Two box-shaped levers carry the front of a forging vehicle's lifting gear, and must move as one. This part ties them together. It also takes the push of two tilt cylinders, which hang between the levers.

Datum: the vehicle's centre plane, on this part's axis.
- The levers' inner faces stand at 505 mm to each side.
- The cylinders act at 285 mm to each side. Their top pins lie 205 mm behind the axis, in lugs welded to this part.
- Each cylinder pushes up with as much as 260 kN, at relief pressure.
- The cylinders' eyes have a radius of 90 mm about those pins and must swing freely.
- Everything is welded steel plate, painted.
- One per vehicle, six vehicles a year.

The push is offset from the axis, so the part is twisted as well as bent. A round tube suits both, and lugs can be welded round it at any angle.

It is 160 mm outside with a 25 mm wall. Taken as simply supported, each cylinder bends it with 260 kN × 0.22 m = 57 kN m, or 183 MPa. It twists the tube with 260 × 0.205 = 53 kN m, or 85 MPa. Together that is about 235 MPa, under the yield of S355 even at relief pressure.

The tube's 80 mm radius and the eye's 90 mm leave 35 mm between them at the 205 mm offset.

Thick-walled tube is sawn square to 1,010 mm, so that its ends meet the levers' inner faces and set their distance. It needs no other machining.

CAD program (OpenSCAD, mm):

```openscad
// Cross tube, along Z. Z = 0 is at one lever's inner face; the vehicle's centre plane is at Z = 505.

$fn = 96;

LEVER_Y = 610;
LEVER_W = 210;
CROSS_TUBE_D = 160;
CROSS_TUBE_WALL = 25;

outside = CROSS_TUBE_D;
bore = CROSS_TUBE_D - 2 * CROSS_TUBE_WALL;
length = 2 * LEVER_Y - LEVER_W;
eps = 0.01;

difference() {
    cylinder(d = outside, h = length);
    translate([0, 0, -eps])
        cylinder(d = bore, h = length + 2 * eps);
}
```
